A hollow shaft links motor, brake and gear input in a robot joint, at up to 3,030 rpm and 0.8 N m, round a 10 mm tube. From the gear-side face of its 20 x 32 x 7 bearing, toward the motor, come that bearing (0 to 7 mm), a 20 mm lip seal (7.3 to 11.3), a bonded rotor with 18 mm bore (13 to 29), a slip clutch whose 14.5 x 19 mm wave spring pushes with 180 N against the shaft (29 to 33.7) and whose two washers need 13 mm flats (33.7 to 36.3), its M14x0.5 nut (36.3 to 38.3, adjustable by 0.4 each way) and a bonded encoder ring with 13 mm bore (38.8 to 41); another bearing begins at 42.5. Toward the gear come a wave generator with 19 mm bore and a 3 x 3 x 6 key (16.5 to 25), a 17 x 26 x 5 bearing (25 to 30) and a 17 mm seal (31 to 34), where the room ends. The clutch slips at 0.75 N m. Plan for 5,000 a year.

Strength is not the problem: at the keyway 0.8 N m gives about 1 MPa of shear. Wear under two seal lips and true running of two bearings decide the material, so I turn the shaft from tempered 42CrMo4 bar and grind the seats. Tempered bar alone is too soft for the seals: it has some 30 to 35 HRC, and at the 3.2 m/s under the 20 mm lip a seal wants at least 45. So I have both seal tracks induction-hardened to 50 to 55 HRC, about 1 mm deep, before they are ground. Under the 17 mm lip, where the wall is 3 mm, that leaves a tough 2 mm.

The largest diameter is a 22.6 mm collar between gear and rear bearing. From there the shaft steps down both ways, so each part slides on from its own end, and bearings, wave generator, rotor and encoder ring stop on shoulders. The 20 mm journal ends in a sharp edge at 13 mm, so its seal goes on over a fitting sleeve. The bearing journals are 0.01 mm over size for a press fit; the rotor and encoder seats are 0.06 mm under size for adhesive.

An 11 mm bore leaves 0.5 mm all round the tube. The keyway is 1.8 mm deep and leaves 2.2 mm of wall. Two milled flats, 13 mm apart, drive the clutch washers and leave 1 mm of wall, where the clutch's 0.75 N m gives about 3 MPa. The shaft ends 1.5 mm short of the last bearing.

CAD program (build123d, mm):

```python
"""Large motor shaft. The gear-side face of its 20 x 32 x 7 bearing lies at z = -28, and z points toward the motor."""

from dataclasses import dataclass
from build123d import *

SLEEVE_WALL = 2.5
SEAM_GAP = 1
BAND_T = 1
LIP_T = 3
SLIP = 0.01
PRESS = 0.005
BOND = 0.03
LEAD_IN = 0.4
SHAFT_BORE_R = 5.5
BRAKE_SEAT_R = 7
RING_SEAT_R = 6.5
PRELOAD_GAP = 1  # the wave washer's room behind the shaft's front bearing
CAM_HUB = 8
KEY_W = 3
KEY_LENGTH = 6
KEY_SINK = 1.8
SEAL_GAP = 0.3
FLANGE_BOSS = 1.5
TUBE_STOP = 0.8
WHEEL_T = 1
WASHER_T = 0.8
CLUTCH_FLATS = 13
CLUTCH_ADJUST = 0.4
PIN_LIFT = 0.8
PLATE_T = 3
POST_H = 3
ENCODER_HUB_H = 5
READER_H = 2.1
READER_GAP = 0.5
BOARD_T = 1.6
O_RING_CORD = 1
O_RING_SQUEEZED = 0.75
BEARINGS = {"6700": (10, 15, 4), "6802": (15, 24, 5), "6803": (17, 26, 5), "6804": (20, 32, 7)}
SHAFT_SEALS = {15: (21, 3), 17: (23, 3), 20: (28, 4)}  # shaft: outside and width


def polar(r, angle, z=0):
    """A place at that radius and angle, with its x pointing outward."""
    return Rot(0, 0, angle) * Pos(r, 0, z)


def bolt_circle(r, count, z=0, start=0.5):
    return [polar(r, (k + start) * 360 / count, z) for k in range(count)]


@dataclass(eq=False)
class Size:
    """One size of joint. The origin is where its axis (z, toward the cap) crosses its side port's axis (x)."""

    name: str
    r: float  # barrel
    out: float  # to the mouth at the output
    port: float  # to the end of the side port
    band: float  # width of the seam band
    seam: tuple  # height and slant of the cap's seam
    top: tuple  # height, slant and edge radius of the cap's top
    cap_screws: tuple  # thread, length near the port, length opposite
    seam_screws: tuple  # thread, length, count
    gear: tuple  # catalogue size, radii of flexspline, the toothed ring's spigot, toothed ring and output bearing
    o_rings: tuple  # bores of the rings at brim, flange and seam
    stack: tuple  # widths of toothed ring, output bearing, flexspline brim, end plate and ledge
    gear_screws: tuple  # thread, length, count, circle's radius
    flange_screws: tuple  # the same
    motor: tuple  # radii of stator, rotor and rotor seat; stack and end turns
    bearings: tuple  # of the motor shaft: output side, motor side

    def __post_init__(self):
        self.gear_size, self.flex_r, self.pilot_r, self.spline_r, self.gear_r = self.gear
        self.stator_r, self.rotor_r, self.rotor_seat_r, self.iron, self.turns = self.motor
        self.front, self.rear = (BEARINGS[b] for b in self.bearings)
        self.lip_r = self.r - BAND_T
        self.socket_r = self.lip_r - LIP_T
        self.collar_r, self.mouth_r = self.r - 2, self.r - 1.7
        self.sleeve_r = self.stator_r + SLEEVE_WALL
        self.cam_seat_r = self.front[0] / 2 + 1
        self.o_ring_bore = dict(zip(("brim", "flange", "seam"), self.o_rings))
        self.o_ring_r = {which: (bore + O_RING_CORD) / 2 for which, bore in self.o_ring_bore.items()} | {"seam": self.socket_r + O_RING_SQUEEZED / 2}
        self.board_r, self.cap_screw_r, self.post_r = self.r - 4.5, self.r - 6.3, self.stator_r - 1.5
        self.z_lip = -self.out - SEAM_GAP
        self.z_spigot = self.z_lip - self.band + 0.3
        self.z_spline = self.z_lip + 6
        self.z_bearing, self.z_brim, self.z_end_plate, self.z_ledge, self.z_floor = (self.z_spline + sum(self.stack[:k]) for k in range(1, 6))
        self.z_front, self.z_cam = self.z_spline + 1 - self.front[2], self.z_spline + 1.5
        self.z_stator = self.z_end_plate + self.rear[2] + 2.5
        self.z_motor_end = self.z_stator + self.iron + 2 * self.turns
        self.z_rotor_top, self.z_wheel = self.z_motor_end - self.turns, self.z_motor_end + 2
        self.z_nut, self.clutch_spring = self.z_wheel + WHEEL_T + WASHER_T, self.z_wheel - WASHER_T - self.z_rotor_top
        self.z_pin = self.z_wheel + WHEEL_T + PIN_LIFT
        self.z_motor_ring = self.z_motor_end + 6.3
        self.z_plate = self.z_motor_end + 10
        self.z_board = self.z_plate + PLATE_T + POST_H
        self.z_output_ring = self.z_board + BOARD_T + READER_H + READER_GAP
        self.z_boss = self.z_spigot - FLANGE_BOSS
        self.z_tube_foot, self.z_tube_top = self.z_boss + TUBE_STOP, self.z_output_ring + ENCODER_HUB_H + 0.2
        self.z_front_seal = self.z_front - PRELOAD_GAP - SHAFT_SEALS[self.front[0]][1]
        self.z_rear_seal = self.z_end_plate + self.rear[2] + SEAL_GAP + SHAFT_SEALS[self.rear[0]][1]


LARGE = Size("Large", r=44, out=59, port=59.85, band=8, seam=(31, 20), top=(54, 5, 8), cap_screws=(3, 16, 30), seam_screws=(3, 8, 10),
             gear=(17, 22, 24.5, 30, 40), o_rings=(65, 46, 79), stack=(6.5, 16.5, 3, 3, 5.5), gear_screws=(3, 30, 12, 37), flange_screws=(3, 20, 12, 27),
             motor=(30, 17, 9, 16, 3.5), bearings=("6803", "6804"))


def section(*corners, rounds=()):
    """Half section to revolve about z. A corner is (r, z) or (r, z, chamfer); rounds are (corner's index, radius)."""
    with BuildSketch(Plane.XZ) as sketch:
        Polygon(*[c[:2] for c in corners], align=None)
        for c in corners:
            if len(c) == 3:
                chamfer(sketch.vertices().sort_by_distance((*c[:2], 0))[0], c[2])
        for k, radius in rounds:
            fillet(sketch.vertices().sort_by_distance((*corners[k], 0))[0], radius)
    return sketch.sketch


def key_place(j):
    return Pos(j.cam_seat_r - KEY_SINK, 0, j.z_cam + CAM_HUB / 2) * Rot(0, 90, 0)


def make_key():
    with BuildPart() as key:
        with BuildSketch():
            SlotOverall(KEY_LENGTH, KEY_W)
        extrude(amount=KEY_W)
    return key.part


def flats_end(j):
    return j.z_wheel - WASHER_T - 2 * CLUTCH_ADJUST


j = LARGE

# Tempered 42CrMo4; the tracks of both shaft seals are induction-hardened to 50 to 55 HRC, about 1 mm deep, then ground
front, rear, collar = j.front[0] / 2 + PRESS, j.rear[0] / 2 + PRESS, j.rear[0] / 2 + 1.3
start, end, rotor = j.z_front_seal + LEAD_IN, j.z_plate - 1.5, j.z_stator + j.turns
with BuildPart() as shaft:
    revolve(section((SHAFT_BORE_R, start), (front, start, LEAD_IN), (front, j.z_spline + 1), (j.cam_seat_r - SLIP, j.z_spline + 1, 0.3),
                    (j.cam_seat_r - SLIP, j.z_cam + CAM_HUB), (collar, j.z_cam + CAM_HUB), (collar, j.z_end_plate), (rear, j.z_end_plate), (rear, rotor),
                    (j.rotor_seat_r - BOND, rotor), (j.rotor_seat_r - BOND, j.z_rotor_top), (BRAKE_SEAT_R, j.z_rotor_top), (BRAKE_SEAT_R, j.z_motor_ring, 0.2),
                    (RING_SEAT_R - BOND, j.z_motor_ring), (RING_SEAT_R - BOND, end, 0.3), (SHAFT_BORE_R, end)))
    with Locations(key_place(j)):
        add(make_key(), mode=Mode.SUBTRACT)
    # Two flats drive the clutch's washers
    with Locations(*bolt_circle(CLUTCH_FLATS / 2, 2, flats_end(j), start=0)):
        Box(2, 2 * BRAKE_SEAT_R, end - flats_end(j), align=(Align.MIN, Align.CENTER, Align.MIN), mode=Mode.SUBTRACT)

result = shaft.part
```
